- Job: the lowest storage level behind the doors of a bathroom wall cabinet, and the roof of an open niche below.
- Datum: wall plane, cabinet centre line, and the panel's mid-thickness.
- Sides: inner faces 284 mm either side of the centre line. At mid-thickness each carries two cam bolts (48 and 112 from the wall, for 15 mm cams centred 34 from the side) and two 8 mm dowels (64 and 96 from the wall), standing out 19.
- Behind: a 3 mm back panel with its front face 19 from the wall. A rail behind it is to be pulled against this part by four 3.5 x 40 screws, 40 and 170 either side of centre, which reach 21 past the back panel. Two 4.8 x 70 screws, 205 either side of centre, hold the rail to the wall.
- In front: door bumpers land 139 from the wall.
- Below: a 20 mm self-adhesive cap shuts each cam's bore against steam.
- Load: 100 N spread over the top; sag at most 3 mm.
- Steam daily. No edge bander at the works.
- 10,000 a year.

Sag over a 568 mm span sets the thickness. Between the back panel and the bumpers there is room for a depth of 120. In 16 mm MDF with E = 3,000 MPa, 100 N gives 1.9 mm at first; 12 mm board would give 4.6 and fail.

Stored goods stay, and in damp air MDF creeps to about four times its first sag: 7.8 mm for the panel alone, which is too much. So the rail, screwed to the wall, has to hold the rear edge. Then only the front sinks, as the panel twists between its ends. With a shear modulus of 800 MPa and a torsion constant of 150,000 mm4, the twist is 100 x 60 x 568 / (8 x 800 x 150,000) = 0.0036 rad. Over the depth of 120 that is 0.43 mm, and 1.7 after creep. 12 mm board would reach 3.9 and still fail.

MDF is sawn, bored and lacquered all round, since its edges can be sprayed and need no banding. The long front edges are rounded to R1, because lacquer runs thin on a sharp corner.

The cam bores, 15 across and 12.5 deep, open on the underside. The storage face stays whole, with 3.5 mm of board over each bore. Each end has two 8 mm bores 34 deep for the bolts and two 20 deep for the dowels, which leaves 1 mm beyond the dowel.

The rear edge has four 2.5 mm pilots, 24 deep, for screws that reach 21. They let the panel clamp the back along its width.

The part in OpenSCAD (millimetres):

```openscad
// Floor.

$fn = 96;

HANDS = [-1, 1];  // left and right
WIDTH = 600;
DEPTH = 140;
BOARD = 16;
EDGE_R = 1;
SETBACK = 1;  // of the panel's front from the sides' fronts
INNER = WIDTH / 2 - BOARD;
BACK_FACE = 19;
RAIL_XS = [-170, -40, 40, 170];
RAIL_PILOT_DEPTH = 24;
CAM_DEPTHS = [48, 112];
DOWEL_DEPTHS = [64, 96];
CAM_D = 15;
CAM_BORE = 12.5;
CAM_IN = 34;
BOLT_BORE = 8;
DOWEL_D = 8;
END_BORE = 20;
PILOT = 2.5;
CAM_HOLES = [for (s = HANDS, d = CAM_DEPTHS) [s * (INNER - CAM_IN), -d]];
END_HOLES = [[BOLT_BORE, CAM_IN, CAM_DEPTHS], [DOWEL_D, END_BORE, DOWEL_DEPTHS]];
eps = 0.01;

// Side view of the panel, with its front edges rounded.
module panel_profile(rear) {
    hull() {
        for (z = [-EDGE_R, EDGE_R - BOARD])
            translate([SETBACK - DEPTH + EDGE_R, z])
                circle(r = EDGE_R);
        translate([-rear - EDGE_R, -BOARD])
            square([EDGE_R, BOARD]);
    }
}

// Drawn upside down: its cam face, the underside in use, lies on z = 0. The wall is the plane y = 0.
module cross_panel(rear) {
    difference() {
        rotate([90, 0, 90])
            linear_extrude(height = 2 * INNER, center = true)
                panel_profile(rear);

        for (p = CAM_HOLES)
            translate([p[0], p[1], -CAM_BORE])
                cylinder(d = CAM_D, h = CAM_BORE + eps);

        for (hole = END_HOLES, s = HANDS, y = hole[2])
            translate([s * (INNER + eps), -y, -BOARD / 2])
                rotate([0, -s * 90, 0])
                    cylinder(d = hole[0], h = hole[1] + eps);
    }
}

module rail_pilots() {
    for (x = RAIL_XS)
        translate([x, -BACK_FACE + eps, -BOARD / 2])
            rotate([90, 0, 0])
                cylinder(d = PILOT, h = RAIL_PILOT_DEPTH + eps);
}

difference() {
    cross_panel(BACK_FACE);
    rail_pilots();
}
```
